A refrigerator is cooled through the rear wall of its plastic liner. Your part lies flat on the outside of that wall and spreads the cold from the evaporator tube over it. Heights are from the floor, widths from the centreline.

The tube is 8 mm copper in six level runs, 60 mm apart, at heights from 350 to 650 mm. Its bends reach ±174 mm. It is bedded on your part in heat paste, under aluminium tape. About 25 W must pass, as evenly as possible.

Keep clear of screw anchors whose flanges begin at ±190 mm, of a water niche that ends at about 310 mm, and of a sleeve whose lower edge is at 669 mm. Insulating foam is poured behind it all, so the part is never seen or touched again. There is no load. 12,000 a year.

Conduction decides the material. Soft, nearly pure aluminium, 1050-H14, carries heat far better than steel and needs no coating inside the foam.

The plate is 368 × 332 mm, or 0.122 m². It reaches 10 mm past the tube's bends and stays 6 mm clear of the anchors. In height it runs from 330 to 662 mm, between niche and sleeve, and takes in all six runs.

Thickness follows from the 30 mm between a tube and the middle of the gap to the next. With 25 W spread over the plate, 205 W/m², the temperature rises there by 205 × 0.03² / (2 × 220 × 0.001) = 0.4 K at 1 mm. That is even enough, and thicker sheet would gain little.

It stays flat, so it lies close on the liner, and is blanked in one stroke. The corners are rounded to 3 mm.

CAD program (build123d, mm):

```python
"""Evaporator plate."""

from build123d import *

COLD_PLATE_T, COLD_PLATE_HALF, COLD_PLATE_ZS = 1, 184, (330, 662)


def poly(points, r=0, grow=0):
    """A sketch from its corners; a third number is that corner's radius."""
    if sum(a[0] * b[1] - a[1] * b[0] for a, b in zip(points, points[1:] + points[:1])) < 0:
        points = points[::-1]
    with BuildSketch() as sketch:
        Polygon(*[p[:2] for p in points], align=None)
        for u, v, *own in points:
            if radius := own[0] if own else r:
                fillet(sketch.vertices().sort_by_distance((u, v, 0))[0], radius)
        if grow:
            offset(amount=grow, kind=Kind.INTERSECTION)
    return sketch.face()


def rect(u0, u1, v0, v1, r=0, grow=0):
    return poly([(u0 - grow, v0 - grow), (u1 + grow, v0 - grow), (u1 + grow, v1 + grow), (u0 - grow, v1 + grow)], r and r + grow)


def prisms(axis, start, end, sketches, draft=0, r=0):
    """Sketches in the other two axes, extruded from start to end and narrowing by the draft; r rounds the end."""
    plane = {"x": Plane.YZ.offset(start), "y": Plane.XZ.offset(-start), "z": Plane.XY.offset(start)}[axis]
    run = (0, 0, abs(end - start))
    faces = sketches if isinstance(sketches, list) else [sketches]
    solids = [Solid.extrude_taper(f, run, draft) if draft else Solid.extrude(f, run) for f in faces]
    if r:
        solids = [s.fillet(r, s.faces().sort_by(Axis.Z)[-1].edges()) for s in solids]
    return [plane.location * (s if (end > start) != (axis == "y") else s.mirror(Plane.XY)) for s in solids]


def pad(*extrusion):
    add(prisms(*extrusion))


with BuildPart() as part:
    pad("y", 0, COLD_PLATE_T, rect(-COLD_PLATE_HALF, COLD_PLATE_HALF, *COLD_PLATE_ZS, 3))

result = part.part
```
